The frame that grips the glass turns by hand on a spindle. We need the housing for its bearings.

Distances run forward from the front face of the saddle plate that the housing stands on.
- Saddle plate: 98 mm wide, with a 71 mm hole for the rear bearing's lock nut.
- Bearings: two sealed 32008 tapered roller bearings, 40 × 68 × 19 mm, fitted from either end with their large cone faces outward.
- The spindle's flange turns with the frame; its rear face is at 96 mm.
- A lug for an index plunger is joined to the outside near the front and will be bored to suit.

Load: a pane of 3.4 kN at 348 mm and the frame, 0.3 kN, at about 190 mm. Slow turning, outdoors. Play at the glass must be small. One per machine, 150 a year.

Play at the glass falls as the bearings move apart, so the housing fills the space: 92 mm long, 4 mm short of the turning flange. The bearings' centres are then 73 mm apart, and the front one carries (3.4 × 338 + 0.3 × 180) / 73, about 16.5 kN.

The outside is 90 mm. That leaves 11 mm of wall over the bearings and, on the 98 mm saddle plate, 4 mm each side for the weld.

Heavy S355 tube is turned and welded to plate and lug. Only then are the two seats bored, since welding heat would spoil their roundness and line. They are 67.95 mm, 0.05 mm tight on the bearing cups, and 19 mm deep, so each bearing lies flush. A 60 mm bore between them leaves shoulders 4 mm high behind the cups.

The model, in OpenSCAD:

```openscad
// Hub housing.

$fn = 180;

CUP_GRIP = 0.05;
HOUSING_D = 90;
HOUSING_L = 92;
HUB_BEARING = [40, 68, 19];  // bearing 32008

seat = (HUB_BEARING[1] - CUP_GRIP) / 2;
width = HUB_BEARING[2];
bore = 30;          // radius between the seats
seat_chamfer = 0.8;
rim_chamfer = 1;

// What the turned piece is revolved from: points (radius, z)
module half_section() {
    polygon([
        [seat, seat_chamfer],
        [seat + seat_chamfer, 0],
        [HOUSING_D / 2 - rim_chamfer, 0],
        [HOUSING_D / 2, rim_chamfer],
        [HOUSING_D / 2, HOUSING_L - rim_chamfer],
        [HOUSING_D / 2 - rim_chamfer, HOUSING_L],
        [seat + seat_chamfer, HOUSING_L],
        [seat, HOUSING_L - seat_chamfer],
        [seat, HOUSING_L - width],
        [bore, HOUSING_L - width],
        [bore, width],
        [seat, width]
    ]);
}

module housing() {
    rotate_extrude() half_section();
}

housing();
```
